An upright, fixed axle carries the return sprocket of a padded chain. Take the top of the lower plate as zero. That plate is 5 mm thick and has a slot 25.4 mm wide, along which the axle is moved to tension the chain. The sprocket's two 6205 bearings (25 mm bore, 15 mm wide) sit at 48 to 63 mm and 77 to 92 mm. Loose sleeves fill the space between them and the plates. An upper plate starts at 140 mm, and an M12 bolt through its slot must clamp the axle. The chain pulls sideways with up to 9.7 kN, and a yoke pushes back through the sleeves at 41 and 99 mm. 300 a year.

Two bearings must be kept apart and the axle must be clamped from above, and one shoulder does both. It is 32 mm across and fills the 14 mm between the bearings. When the M12 bolt pulls the axle up, this shoulder presses the upper bearing and its sleeve against the plate. The axle stops 0.5 mm below that plate, so the bolt can pull tight. The foot reaches down through the lower slot, flush with the plate's underside, and is guided by it.

Each bearing puts 4.9 kN on the axle, 14.5 mm from where the yoke supports it. That is 71 N m, or 46 MPa on 25 mm, so C45 is ample.

I turn it from bar, tap the top M12 to a depth of 28 mm, and grind the seats to 25.01 mm for a tight fit in the inner rings. It is left bare and oiled.

The part in build123d (millimetres):

```python
"""Tail axle, upright. z = 0 is the end of its foot, at the lower plate's underside: 5 below the plate's top, from which the brief measures."""

from functools import cache
from build123d import *

Z = Vector(0, 0, 1)
SIDES = ENDS = (-1, 1)  # lower, upper end
DOWN = (Align.CENTER, Align.CENTER, Align.MAX)
LEAD = 0.5  # chamfer on turned edges
K5 = 0.01  # a ground journal over its nominal size: tight in a bearing, a transition fit in a keyed hub
PITCH = {3: 0.5, 4: 0.7, 5: 0.8, 6: 1, 8: 1.25, 10: 1.5, 12: 1.75, 16: 2}
SHAFT_D = 25
DECK_L = 1260
CARRIER_T = 5
CHAIN_HUB_L = 44
SPINE_H = 140
SLEEVE_L = (SPINE_H - CHAIN_HUB_L) / 2
TAIL_AXLE = [(SHAFT_D + K5, CARRIER_T + SLEEVE_L + 15), (32, CHAIN_HUB_L - 30), (SHAFT_D + K5, SLEEVE_L + 14.5)], []  # its foot rides in the lower plate's slot
THREAD_DEPTH = {8: 20, 10: 24, 12: 28}  # in the ends of shafts


def length_of(turned):
    return sum(length for _, length in turned[0])


def half_outline(turned):
    """(r, z) corners of a turned piece, up the outside and down the inside, with a lead-in on every edge."""
    def wall(rows):
        z, points = 0, []
        for d, length in rows:
            points += [Vector(d / 2, z), Vector(d / 2, z + length)]
            z += length
        return points
    corners = wall(turned[0]) + wall(turned[1] or [(0, length_of(turned))])[::-1]
    out = []
    for a, b, c in zip(corners[-1:] + corners, corners, corners[1:] + corners[:1]):
        lead = min(LEAD, (a - b).length / 2.5, (c - b).length / 2.5)
        out += [b + (a - b).normalized() * lead, b + (c - b).normalized() * lead] if b.X and (b - a).cross(c - b).Z > 0 else [b]
    return [(p.X, p.Y) for p in out]


def outline(points, plane=Plane.XY, radius=0):
    with BuildSketch(plane) as sketch:
        Polygon(*points, align=None)
        if radius:
            fillet(sketch.vertices(), radius)
    return sketch.sketch


def half_section(turned):
    return outline(half_outline(turned), Plane.XZ)


def holes(d, points, plane=Plane.XY, depth=None):
    """Holes through all, or from the plane down to a depth."""
    with Locations(*[plane.location * Pos(p) for p in points]):
        Cylinder(d / 2, depth or 2 * DECK_L, align=DOWN if depth else Align.CENTER, mode=Mode.SUBTRACT)


def blind_threads(d, depth, points, plane):
    """Tapped holes, drilled three pitches deeper."""
    holes(d, points, plane, depth)
    holes(d - PITCH[d], points, plane, depth + 3 * PITCH[d])


def end_threads(d, length, ends=ENDS):
    for e in ends:
        blind_threads(d, THREAD_DEPTH[d], [(0, 0)], Plane((0, 0, length * (e > 0)), z_dir=Z * e))


@cache
def make_tail_axle():
    with BuildPart() as part:
        revolve(half_section(TAIL_AXLE), Axis.Z)
        end_threads(12, length_of(TAIL_AXLE), [1])
    return part.part


result = make_tail_axle()
```
